A small gear motor turns a phone holder through a nylon wheel of 25 teeth, module 0.5, 20°, profile shift −0.3, at 9.75 mm centres. The wheel has to run at 0.56 of the motor's speed. Design the gear on the motor's shaft, which is 3 mm in diameter with a flat at 2.5 mm and stands 5.5 mm out of the gearbox. Heights from the gearbox's top plate: a 4 mm boss ends at 0.8 mm, the wheel's teeth lie from 1.0 to 4.0 mm, a plastic lid, which also carries the wheel's spindle, with a greased 5.12 mm hole on the shaft's axis lies from 4.4 to 5.8 mm, and a turning foot passes at 6.9 mm. A slip clutch limits the torque here to 0.078 N m. The gearbox can't bear pressing, and its shaft shouldn't carry the teeth's side load alone. 100,000 a year.

A ratio of 0.56 on 25 teeth means 14 teeth here. Without correction so few would be undercut, so they have a profile shift of +0.3, which matches the wheel's −0.3 and keeps the centres at 9.75 mm.

At a pitch radius of 3.5 mm, 0.078 N m is 22 N on the teeth, some 45 MPa at the root. Zinc carries that easily, and die casting forms teeth and D-shaped bore in one shot.

The teeth are 3.2 mm wide and overlap the wheel by 0.1 mm at each end. Above them a round hub, 5 mm across and 2 mm long, runs in the lid's hole. It supports the shaft outside the mesh and lets the lid set the gears' distance. It ends at 6.1 mm, clear of the foot.

The bore has 0.05 mm of play at its lower end, which its draft widens to 0.15 mm at the shaft's tip, so the pinion slides on and is held by retaining compound while the flat takes the torque. The wall between bore and tooth root is 1.5 mm.

The model, in CadQuery:

```python
"""Pinion. The shaft's flat drives it; its round hub is the outer journal.
z = 0 is the teeth's lower end, 0.9 mm above the gearbox's top plate"""

from math import acos, cos, degrees, pi, radians, sin, tan
import cadquery as cq

DRAFT = 0.6  # degrees, on moulded walls
MODULE = 0.5
PINION_TEETH = 14
SHIFT = 0.3
BACKLASH = 0.08
SHAFT_D = 3
SHAFT_FLAT = 2.5
SHAFT_PLAY = 0.05
PINION_T = 3.2
JOURNAL_D = 5
JOURNAL_L = 2


def polar(r, angle):
    return r * cos(radians(angle)), r * sin(radians(angle))


def gear_outline(teeth, shift, phase):
    """Involute teeth of 20 degrees; one tooth stands at the angle phase."""
    pitch = MODULE * teeth / 2
    base, tip, root = pitch * cos(radians(20)), pitch + MODULE * (1 + shift), pitch - MODULE * (1.25 - shift)
    involute = lambda r: tan(acos(base / r)) - acos(base / r)
    at_base = (MODULE * (pi / 2 + 2 * shift * tan(radians(20))) - BACKLASH / 2) / (2 * pitch) + involute(pitch)
    flank = [(r, degrees(at_base - involute(r))) for r in (base + (tip - base) * (k / 4) ** 1.5 for k in range(5))]
    step, foot = 360 / teeth, flank[0][1]
    sketch = cq.Workplane("XY").moveTo(*polar(root, phase - foot))
    for k in range(teeth):
        a = phase + k * step
        sketch = (
            sketch.lineTo(*polar(base, a - foot))
            .spline([polar(r, a - half) for r, half in flank[1:]], includeCurrent=True)
            .threePointArc(polar(tip, a), polar(tip, a + flank[-1][1]))
            .spline([polar(r, a + half) for r, half in flank[-2::-1]], includeCurrent=True)
            .lineTo(*polar(root, a + foot))
            .threePointArc(polar(root, a + step / 2), polar(root, a + step - foot))
        )
    return sketch.close()


def shaft_bore(length, play=0):
    """The motor's 3 mm D shaft, its flat toward -y, widening upward with the draft."""
    r, flat = (SHAFT_D + play) / 2, SHAFT_D / 2 - SHAFT_FLAT - play / 2
    growth = length * tan(radians(DRAFT))
    bore = (
        cq.Workplane("XZ")
        .polyline([(0, 0), (r, 0), (r + growth, length), (0, length)])
        .close()
        .revolve(360, (0, 0, 0), (0, 1, 0))
    )
    flatted = (
        cq.Workplane("YZ")
        .polyline([(flat, 0), (SHAFT_D, 0), (SHAFT_D, length), (flat - growth, length)])
        .close()
        .extrude(SHAFT_D, both=True)
    )
    return bore.intersect(flatted)


journal = (
    cq.Workplane("XY")
    .workplane(offset=PINION_T)
    .circle(JOURNAL_D / 2)
    .extrude(JOURNAL_L)
    .faces(">Z")
    .edges()
    .chamfer(0.4)
)

result = (
    gear_outline(PINION_TEETH, SHIFT, 90)
    .extrude(PINION_T)
    .union(journal)
    .cut(shaft_bore(PINION_T + JOURNAL_L, SHAFT_PLAY))
)
```
